- Seals a servo motor's power connector to its plastic cover: dust-tight and proof against water jets, with some oil mist.
- Datum: centre of the cover's window, on the seat face.
- Window: 15.1 × 9.3 mm, corners R0.8.
- Round it runs a rebate, 1.4 wide and 1.2 deep, outer corners R2.2.
- The connector's flat foot covers window and rebate and bears on the seat. During fitting it slides 0.8 mm along the short side.
- The foot is held by a toe at one edge and two small screws at the other, so the closing force must stay low.
- Cover and connector are moulded; their faces may be slightly uneven.
- Air at 40 °C, warmer inside the motor.
- 30,000 are needed each year.

Oil mist points to NBR. The gasket is pressed and cured from a weighed charge as a closed frame, so there is no joint to leak.

It is 1.5 mm thick in a rebate of 1.2, a squeeze of one fifth once the foot bears on the seat. That takes up uneven mouldings, and the hard stop keeps the screws from crushing it further.

Its outside is 17.8 × 12 mm, 0.05 short of the rebate's mouth on each side, so the rebate holds it in place while the foot slides over. The band is 1 mm wide, which keeps the closing force low. It leaves 0.35 mm toward the window for the rubber to spread: its section is 1.5 mm² in a rebate of about 1.7 mm², so it is never locked solid.

The section is a plain rectangle, the same both ways up, so it cannot be fitted upside down.

CAD program (CadQuery, mm):

```python
"""Connector gasket.

The window's centre lies at x = 0, y = 0.4. z = 0 is the gasket's underside, on the rebate's floor, 1.2 below the seat face.
"""

import cadquery as cq

NECK = (14.8, 8.2, 5.2)
NECK_PLAY = 0.15
TOE = (7, 0.8, -2.25)  # wide, long, its middle's place
GASKET_W = 1
GASKET_T = 1.5
GASKET_ROOM = (1.4, 1.2)  # a rebate round the window: wide, deep
WINDOW = (NECK[0] + 2 * NECK_PLAY, NECK[1] + TOE[1] + 2 * NECK_PLAY)


def plate(wide, long, radius, thick, at=(0, 0)):
    return (
        cq.Workplane("XY")
        .center(*at)
        .rect(wide, long)
        .extrude(thick)
        .edges("|Z")
        .fillet(radius)
    )


def round_window(out):
    """The cover's window, grown all round."""
    return plate(WINDOW[0] + 2 * out, WINDOW[1] + 2 * out, 0.8 + out, GASKET_T, (0, TOE[1] / 2))


outer = GASKET_ROOM[0] - 0.05
gasket = round_window(outer).cut(round_window(outer - GASKET_W))

result = gasket
```
